- One arm of a hexacopter: it carries a motor's thrust to the hub, and the motor's leads run inside it.
- Positions are measured outward from the tube's inner end.
- Hub clamp: 25 mm bore (H7), grips from 0 to 46.5 mm; its shoulder lies at -0.5 mm. An M3 screw enters from below at 38.5 mm and sets depth and angle.
- Motor mount: 25.1 mm bore, grips from 170.5 mm outward; its shoulder lies at 217.5 mm. A vertical M3 bolt crosses it at 178.5 mm.
- Load: 35 N upwards at 241.5 mm.
- Three 16 AWG leads must pass the cross bolt.
- Owners replace it in the field, so it should not be possible to fit it the wrong way round.
- 600 a year, plus spares.

The two bores fix the outside at 25 mm; the wall is free. With 1 mm, the section modulus is 435 mm³. At the mouth of the hub clamp, 35 N x 195 mm = 6.8 N m gives 16 MPa. At the screw holes just inside it, the modulus is 364 mm³ and the stress about 20 MPa; the peak at their edges is to be tested. The 23 mm bore leaves 10 mm on either side of the cross bolt for the leads.

Stock tube is sawn to 217 mm, which leaves 0.5 mm to each shoulder. The screws therefore set the depth, whatever small error the saw leaves.

Both cross holes are 3.1 mm and go through both walls, drilled in one jig. They lie 38.5 mm from either end. The tube is then the same from both ends and either way up, so it can't be fitted wrongly.

The model, in build123d:

```python
"""Arm tube. From its inner end along x; the motor leads run inside it."""

from build123d import *

WHEELBASE = 650
MOTOR_R = WHEELBASE / 2
M3_SNUG = 3.1  # where a screw sets the twist of an arm
TUBE_D = 25
TUBE_WALL = 1
TUBE_END_PLAY = 0.5  # to each shoulder, so that the cross holes line up whatever length the saw leaves
LOCATING_R = 122
TUBE_STOP = -24
CROSS_X = -63
TUBE_HOLE_X = TUBE_STOP - TUBE_END_PLAY - CROSS_X  # from either end, so that the tube fits both ways round
TUBE_START_R = LOCATING_R - TUBE_HOLE_X
TUBE_L = MOTOR_R + TUBE_STOP - TUBE_END_PLAY - TUBE_START_R

with BuildPart() as tube:
    with BuildSketch(Plane.YZ):
        Circle(TUBE_D / 2)
        Circle(TUBE_D / 2 - TUBE_WALL, mode=Mode.SUBTRACT)
    extrude(amount=TUBE_L)
    with Locations((TUBE_HOLE_X, 0, 0), (TUBE_L - TUBE_HOLE_X, 0, 0)):
        Hole(M3_SNUG / 2)

result = tube.part
```
